- Passes the drive from a diesel's crankshaft to its camshaft and its injection pump, which must both turn at exactly half crank speed.
- Crank gear: 36 teeth, module 3, 20°, 30 mm wide, 1500 rpm. The idler's axis is 135 mm from the crank's.
- Camshaft and pump gears: 72 teeth each, with axes 189 mm from the idler's, and 234 mm (camshaft) and 304 mm (pump) from the crank's.
- Peak torques, estimated: 60 N·m at the camshaft and 90 N·m at the pump.
- It runs on a fixed stub through a bronze bush, 56 mm outside and 30 long, that is pressed into the gear. The stub's head and a thrust washer stand 30.4 mm apart.
- Enclosed gear case with oil fed to the bush.
- One per engine: 60 a year.

Crank and camshaft are too far apart for their gears to meet, so one idler bridges the gap to both driven gears. Its tooth count does not change the 2:1 ratio; it follows from the distance: 2 × 135 / 3 − 36 = 54 teeth. The same 54 teeth also suit the 72-tooth gears, as (54 + 72) × 3 / 2 = 189 mm.

The crank mesh carries the sum of both drives, (60 + 90) / 0.108 = 1390 N. An idler's teeth are pushed on one flank and push with the other, so they bend both ways every turn. 42CrMo4, hobbed and then nitrided, gives them a tough core and a hard surface with little distortion. The tooth thickness allows 0.25 mm of backlash.

The body is a plain solid disc. At 30 mm wide it matches the crank gear and leaves 0.4 mm of end play. The 56 mm bore is ground after nitriding to hold the bush.

The part in build123d (millimetres):

```python
"""Idler gear."""

from math import acos, cos, degrees, radians, sin, tan
from build123d import *

X, Y, Z = Vector(1, 0, 0), Vector(0, 1, 0), Vector(0, 0, 1)
ADD = Mode.ADD
CUT = Mode.SUBTRACT
BOTH = (-1, 1)


def polar(radius, angle):
    return radius * cos(radians(angle)), radius * sin(radians(angle))


def discs(diameter, centres=((0, 0),)):
    with BuildSketch() as sketch:
        with Locations(*centres):
            Circle(diameter / 2)
    return sketch.sketch


def teeth(module, count, backlash=0.25):
    """Involute teeth of 20 degrees, the first on the sketch's x axis."""
    pitch = module * count / 2
    base, root, tip = pitch * cos(radians(20)), pitch - 1.25 * module, pitch + module
    involute = lambda r: degrees(tan(acos(min(base / r, 1))) - acos(min(base / r, 1)))
    half = lambda r: 90 / count - degrees(backlash / 4 / pitch) + involute(pitch) - involute(r)
    foot, edges = max(base, root), []
    for k in range(count):
        at = lambda r, side, n=k: polar(r, n * 360 / count + side * half(r))
        for side in BOTH:
            edges.append(Edge.make_three_point_arc(at(foot, side), at(pitch, side), at(tip, side)))
            if foot > root:
                edges.append(Edge.make_line(at(root, side), at(foot, side)))
        edges += [Edge.make_line(at(tip, -1), at(tip, 1)), Edge.make_line(at(root, 1), at(root, -1, k + 1))]
    with BuildSketch() as sketch:
        add(Face(Wire(edges)))
    return sketch.sketch


def prism(axis, start, end, sketch, mode=ADD, draft=0):
    """Extrudes a sketch along an axis. The sketch is in y, z for "x"; in x, z for "y"; in x, y for "z"."""
    plane, way = {"x": (Plane.YZ.offset(start), X), "y": (Plane.XZ.offset(-start), Y), "z": (Plane.XY.offset(start), Z)}[axis]
    way = way * (1 if end > start else -1)
    if not draft:
        return extrude([plane * face for face in sketch.faces()], abs(end - start), dir=way, mode=mode)
    block = extrude(sketch.faces(), abs(end - start), taper=draft, mode=Mode.PRIVATE)
    return add(plane * (block if way.dot(plane.z_dir) > 0 else block.mirror(Plane.XY)), mode=mode)


MODULE = 3
IDLER_TEETH = 54
GEAR_W = 30
BACKLASH = 0.25
IDLER_BORE = 56
WEB_DEPTH = 8


def gear_blank(count, bore, web=0):
    prism("x", 0, GEAR_W, teeth(MODULE, count, BACKLASH) - discs(bore))
    for x in (0, GEAR_W - WEB_DEPTH) if web else ():
        prism("x", x, x + WEB_DEPTH, discs(web) - discs(64), CUT)


with BuildPart() as gear:
    gear_blank(IDLER_TEETH, IDLER_BORE)

result = gear.part
```
